- This plate carries a servo's gears above its motor and angle sensor. Heights are from its underside, x from the body's middle.
- Motor below, x = 10: pilot 4.3 × 1 mm, two M1.6 screws 11 apart, pinion reaching up to 4.0.
- First gear, x = 1: 15.3 mm across, height 2.6 to 3.8, meshing with that pinion. Its 2 mm pin stands in a brass bush 4 × 2.5 mm.
- Second gear: on a 2 mm pin at x = 10.2; hollow below, 7.2 mm across up to 8.1.
- Output bearing, x = -10: 6 mm bore, height 4.3 to 6.8, 305 N sideways. The sensor's 3 mm shaft passes through it.
- Sensor screws, 1.7 mm, 13.2 apart; its ears lie 3.4 below.
- Case recess 37.8 × 17.8 mm. The top cover, 37.6 × 17.6 inside, starts at 3.7 and must stay in line with the bearing.
- M2 case screws at 35.4 × 15.2 mm.
- Moulds open straight; 30,000 a year.

The second gear's pin stands right over the motor pinion, so I raise a 6.6 mm tower there that fits inside the gear's hollow. It grips 2.9 mm of the pin, which is moulded in, as is the brass bush. A window through the deck opens the tower toward the first gear, which slides in from the side along a way 15.9 mm wide.

The output bearing slips on a hollow pedestal, 5.99 mm outside and 3.5 inside. At its shoulder 305 N × 1.25 mm gives about 20 MPa in the PA6-GF30. Five ribs, 2 mm thick, tie the pedestal to the rim and corner pads.

The rim is 37.64 × 17.64 mm, a tight spigot in the cover, and that lines up the bearings. Four corner pads stand 0.05 mm above the seam, so the case screws clamp the deck. The edge fits closely all round, so the gate is underneath, and its stub is clipped level with the sensor bosses.

The part in CadQuery (millimetres):

```python
"""Gear deck, at its height in the servo: its underside is at z = 20.3."""

import math

import cadquery as cq

LENGTH = 40
WIDTH = 20
UPPER_SEAM = 24
SCREW_PITCH = (35.4, 15.2)
SCREW_CLEAR = 2.2
SCREW_BOSS_R = 2
WALL = 1.2
DRAFT = 0.6
LEAD_IN = 0.3
REBATE_R = 2.1
OUTPUT_X, OUTPUT_CENTRES, MOTOR_CENTRES, DOME_CENTRES = -10, 11, 9, 9.2
CENTRE_X = OUTPUT_X + OUTPUT_CENTRES
MOTOR_X, DOME_X = CENTRE_X + MOTOR_CENTRES, CENTRE_X + DOME_CENTRES
FACE_1 = 1.2
FACE_2 = 1.5
FACE_3 = 2.4
FACE_4 = 4
PINION_2_FACE = 4.5  # length of the second gear's upper teeth; the height of its pin follows from it
EDGE = 0.1
DOME_ROOF = 2.2
PIN_D = 2
DOME_PIN_LENGTH = 11.9
BUSH_D = 4
BUSH_LENGTH = 2.2
BUSH_PROUD = 0.2
BUSH_GROOVE_D, BUSH_GROOVE_Z, BUSH_GROOVE_W = 3.4, 0.6, 0.8  # the nylon flows into it and locks the bush
END_PLAY = 0.1
GEAR_GAP = 0.5  # between gears that pass each other; 0.25 of it is left when both have floated toward each other
DECK_SEAT, DECK_T, DECK_RIM_TOP, RIM_T = 20.3, 2.3, 25.6, 0.8
DECK_TOP = DECK_SEAT + DECK_T
SPIGOT_FIT, CRUSH = 0.02, 0.05  # the rim is tight in the top cover, a side; the corner pads stand proud, so that the case screws clamp the deck
GEAR_1_WAY = 15.9  # gear 1 slides in from the side, under the tower
TOWER_D, TOWER_BORE = 6.6, 4.32  # the bore centres the motor's pilot
PEDESTAL_D, PEDESTAL_SHOULDER_D, SENSOR_HOLE = 8.4, 6.8, 3.5
PEDESTAL_RIB_T, PEDESTAL_RIBS = 2, 5
SPRUE_X, SPRUE_D, SPRUE_TAPER = -2.5, 2, 1.5  # the deck is gated on its underside, in the free room between sensor and motor seat
DECK_BUSH_LENGTH = DECK_T + BUSH_PROUD
GEAR_1_Z = DECK_TOP + BUSH_PROUD + END_PLAY
WHEEL_2_Z = GEAR_1_Z + FACE_1 + GEAR_GAP
GEAR_3_Z = WHEEL_2_Z + FACE_2 + GEAR_GAP
PINION_3_FACE = FACE_4 + GEAR_GAP
WHEEL_3_Z = GEAR_3_Z + PINION_3_FACE
GEAR_TOP = WHEEL_3_Z + FACE_3
DOME_TOP = WHEEL_3_Z - GEAR_GAP
TOWER_TOP, TOWER_WINDOW_TOP = DOME_TOP - DOME_ROOF - END_PLAY, WHEEL_2_Z
LOWER_BEARING_Z = WHEEL_2_Z
UPPER_BUSH_Z = {CENTRE_X: GEAR_TOP + END_PLAY, DOME_X: DOME_TOP + PINION_2_FACE + END_PLAY}
DOME_PIN_Z = UPPER_BUSH_Z[DOME_X] + BUSH_LENGTH - END_PLAY - DOME_PIN_LENGTH
BEARING = (6, 10, 2.5)  # MR106: bore, outside, width
BEARING_FIT = 0.01
RELIEF_H = 0.3
MOTOR_SCREW_PITCH = 11
MOTOR_SCREW_CLEAR = 1.8
SENSOR_BODY, SENSOR_EAR_T = (11, 9.6, 4.2), 0.8
SENSOR_SCREW_PITCH = 13.2
SENSOR_SCREW_LENGTH = 5
SENSOR_PILOT = 1.3
SENSOR_BOSS_R = 1.7
SENSOR_Z = DECK_SEAT - SENSOR_BODY[2]
INSIDE = (LENGTH - 2 * WALL, WIDTH - 2 * WALL)
DECK_SIZE = tuple(size + 2 * SPIGOT_FIT for size in INSIDE)
QUARTERS = [(1, 1), (-1, 1), (-1, -1), (1, -1)]
SCREWS = [(i * SCREW_PITCH[0] / 2, j * SCREW_PITCH[1] / 2) for i, j in QUARTERS]
MOTOR_SCREWS = [(MOTOR_X, j * MOTOR_SCREW_PITCH / 2) for j in (1, -1)]
SENSOR_SCREWS = [(OUTPUT_X, j * SENSOR_SCREW_PITCH / 2) for j in (1, -1)]
DECK_BUSH = (CENTRE_X, 0, DECK_SEAT)


def level(z, x=0):
    return cq.Workplane("XY", origin=(x, 0, z))


def turned(points):
    """A turned piece from (diameter, z) corners."""
    section = cq.Workplane("XZ").polyline([(d / 2, z) for d, z in points]).close()
    return section.revolve(360, (0, 0, 0), (0, 1, 0))


def deck_sprue(length):
    sprue = cq.Workplane("YX", origin=(SPRUE_X, 0, DECK_SEAT))
    return sprue.circle(SPRUE_D / 2).extrude(length, taper=SPRUE_TAPER)


def tower_window():
    """The opening through the deck for the motor's pilot, its pinion and the first mesh."""
    edge = CENTRE_X + GEAR_1_WAY / 2
    end = DOME_X - TOWER_D / 2 - LEAD_IN
    side = (TOWER_D + LEAD_IN) / 2
    mouth = math.sqrt((TOWER_BORE / 2) ** 2 - (MOTOR_X - edge) ** 2)
    return (
        level(DECK_SEAT)
        .moveTo(edge, mouth)
        .lineTo(edge, side)
        .lineTo(end, side)
        .lineTo(end, -side)
        .lineTo(edge, -side)
        .lineTo(edge, -mouth)
        .threePointArc((MOTOR_X + TOWER_BORE / 2, 0), (edge, mouth))
        .close()
        .extrude(TOWER_WINDOW_TOP - DECK_SEAT, taper=DRAFT)
    )


def make_dome_pin():
    return cq.Workplane("XY").circle(PIN_D / 2).extrude(DOME_PIN_LENGTH).faces("<Z or >Z").edges().chamfer(LEAD_IN)


def bush_body(length):
    low, high = BUSH_GROOVE_Z, BUSH_GROOVE_Z + BUSH_GROOVE_W
    corners = [(0, 0), (BUSH_D, 0), (BUSH_D, low), (BUSH_GROOVE_D, low), (BUSH_GROOVE_D, high), (BUSH_D, high), (BUSH_D, length), (0, length)]
    return turned(corners)


bore, _, bearing_h = BEARING
seat_d, top, step = bore - BEARING_FIT, LOWER_BEARING_Z + bearing_h, LOWER_BEARING_Z - RELIEF_H
ear_z, pad, pad_top = SENSOR_Z + SENSOR_EAR_T, 2 * (SCREW_BOSS_R + LEAD_IN), UPPER_SEAM + CRUSH
room = (DECK_SIZE[0] - 2 * RIM_T, DECK_SIZE[1] - 2 * RIM_T)

# plate and rim; the rim is the spigot for the top cover
deck = (
    level(DECK_SEAT)
    .rect(*DECK_SIZE)
    .extrude(DECK_RIM_TOP - DECK_SEAT)
    .edges("|Z")
    .fillet(REBATE_R)
    .faces("<Z")
    .edges()
    .chamfer(EDGE)
    .faces(">Z")
    .edges()
    .chamfer(LEAD_IN)
)
deck = deck.cut(level(pad_top).rect(*room).extrude(DECK_RIM_TOP - pad_top))
deck = deck.cut(level(pad_top).pushPoints(SCREWS).rect(pad, pad).extrude(DECK_RIM_TOP - pad_top))

# sunk between the four pads that the top cover bears on, and the ribs that tie the pedestal to rim and pads
sunk_h = pad_top - DECK_TOP
sunk = level(DECK_TOP).rect(*room).extrude(sunk_h)
sunk = sunk.cut(level(DECK_TOP).pushPoints(SCREWS).circle(pad / 2).extrude(sunk_h))
rib = cq.Workplane("XY").box(WIDTH / 2, PEDESTAL_RIB_T, sunk_h, centered=(False, True, False))
for i in range(PEDESTAL_RIBS):
    angle = 90 + i * 180 / (PEDESTAL_RIBS - 1)
    sunk = sunk.cut(rib.rotate((0, 0, 0), (0, 0, 1), angle).translate((OUTPUT_X, 0, DECK_TOP)))
deck = deck.cut(sunk)

# corners open for the case screws
corners = [(x + i * SCREW_CLEAR / 2, y + j * SCREW_CLEAR / 2) for (x, y), (i, j) in zip(SCREWS, QUARTERS)]
deck = deck.cut(
    level(DECK_SEAT)
    .pushPoints(corners)
    .rect(2 * SCREW_CLEAR, 2 * SCREW_CLEAR)
    .extrude(pad_top - DECK_SEAT)
    .edges("|Z")
    .fillet(SCREW_CLEAR / 2)
)

# pedestal for the lower bearing, round the sensor's shaft
pedestal = [(0, DECK_TOP), (PEDESTAL_D + EDGE, DECK_TOP), (PEDESTAL_D, step), (PEDESTAL_SHOULDER_D, step), (PEDESTAL_SHOULDER_D, LOWER_BEARING_Z),
            (seat_d, LOWER_BEARING_Z), (seat_d, top - LEAD_IN), (seat_d - LEAD_IN, top), (0, top)]
deck = deck.union(turned(pedestal).translate((OUTPUT_X, 0, 0)))
deck = deck.cut(level(DECK_SEAT, OUTPUT_X).circle(SENSOR_HOLE / 2).extrude(top - DECK_SEAT, taper=DRAFT))

# the way for gear 1 passes outside the bearing's seat, which stays a full round
deck = deck.cut(level(DECK_TOP, CENTRE_X).rect(GEAR_1_WAY, WIDTH).extrude(DECK_RIM_TOP - DECK_TOP))

# tower over the motor pinion, open toward gear 1; it holds the pin of the domed gear
deck = deck.union(level(DECK_TOP, DOME_X).circle(TOWER_D / 2).extrude(TOWER_TOP - DECK_TOP, taper=DRAFT))
deck = deck.cut(tower_window())
deck = deck.cut(make_dome_pin().translate((DOME_X, 0, DOME_PIN_Z)))

# bosses and holes for the sensor, the motor and the bush
deck = deck.union(level(ear_z).pushPoints(SENSOR_SCREWS).circle(SENSOR_BOSS_R).extrude(DECK_SEAT - ear_z, taper=-DRAFT))
deck = deck.cut(
    level(ear_z)
    .pushPoints(SENSOR_SCREWS)
    .circle(SENSOR_PILOT / 2)
    .extrude(SENSOR_SCREW_LENGTH - SENSOR_EAR_T + 2 * LEAD_IN)
)
deck = deck.cut(level(DECK_SEAT).pushPoints(MOTOR_SCREWS).circle(MOTOR_SCREW_CLEAR / 2).extrude(DECK_T))
deck = deck.cut(bush_body(DECK_BUSH_LENGTH).translate(DECK_BUSH))

# the sprue's stub, clipped level with the sensor's bosses
deck = deck.union(deck_sprue(DECK_SEAT - ear_z))

result = deck
```
